Along each side of a tracked robot's welded steel chassis we need a member that the track frame bolts against, 40 a year. From its front end, three cross members, each 50.8 mm wide and 63.5 mm high, are welded to its inner face, centred at 90, 470 and 850 mm; the track frame's own rail, also 63.5 mm high and ending level with the last one's rear side, lies flat on the outer face and is held by five level M12 bolts at 40, 140, 420, 520 and 800 mm, at mid-height, each in a welded-in crush tube of 20 mm outside diameter. Half the laden weight, about 4.1 kN, passes through it to the track, outdoors and in mud. Welded caps shut both its ends.

Weight enters at the cross members and leaves at the bolts, and each cross member has a bolt 50 mm from its centre. A third of 4.1 kN over 50 mm is only 68 N m, which gives about 8 MPa in a 50.8 x 63.5 mm tube with 2 mm walls. A thicker wall would only add mass.

The rail is therefore light S355 tube, sawn to 875.4 mm so that it ends flush with the last cross member, and as high as its neighbours so that all faces line up for welding. Five holes of 20.25 mm go through both side walls, drilled in a jig because they must match the track frame. They let the crush tubes slide in with 0.25 mm of play before welding; without those tubes, an M12 bolt would pull the thin walls together. The holes lie at mid-height, where bending stress is lowest. The rail is powder-coated with the chassis.

A 5 mm vent goes through the underside, 280 mm from the front end and so midway between two cross members, clear of their welds and of the crush tubes. Without it, once the caps and crush tubes are welded in, the rail's hot air could only escape through the last weld, and the pinholes it leaves would let in water.

The model, in CadQuery:

```python
"""Side rail. It is drawn along z from its front end, with its height along y; the x values below are places along the robot, where the front end lies at -520."""

import cadquery as cq

TUBE = 50.8
RAIL_H = 63.5
LIGHT_RAIL = (TUBE, RAIL_H, 2, 4)
RAIL_SLEEVE = (20, 3)
SLEEVE_PLAY = 0.25
VENT_D = 5
CROSS_X = (-430, -50, 330)
RAIL_END_X = CROSS_X[2] + TUBE / 2
SIDE_RAIL_X = -520
RAIL_BOLT_X = (-480, -380, -100, 0, 280)
VENT_X = (CROSS_X[0] + CROSS_X[1]) / 2


def rounded_bar(w, h, r, length):
    return (
        cq.Workplane("XY")
        .rect(w, h)
        .extrude(length)
        .edges("|Z")
        .fillet(r)
    )


def cross_holes(d, stations, across=100):
    """Holes right through a tube that lies along z."""
    return (
        cq.Workplane("YZ")
        .pushPoints([(0, z) for z in stations])
        .circle(d / 2)
        .extrude(across / 2, both=True)
    )


def tube(w, h, wall, r, length):
    bore = rounded_bar(w - 2 * wall, h - 2 * wall, r - wall, length)
    return rounded_bar(w, h, r, length).cut(bore)


section = LIGHT_RAIL
front = SIDE_RAIL_X

# through the underside only
vent = (
    cq.Workplane("XZ")
    .center(0, VENT_X - front)
    .circle(VENT_D / 2)
    .extrude(RAIL_H)
)

result = (
    tube(*section, RAIL_END_X - front)
    .cut(cross_holes(RAIL_SLEEVE[0] + SLEEVE_PLAY, [x - front for x in RAIL_BOLT_X]))
    .cut(vent)
)
```
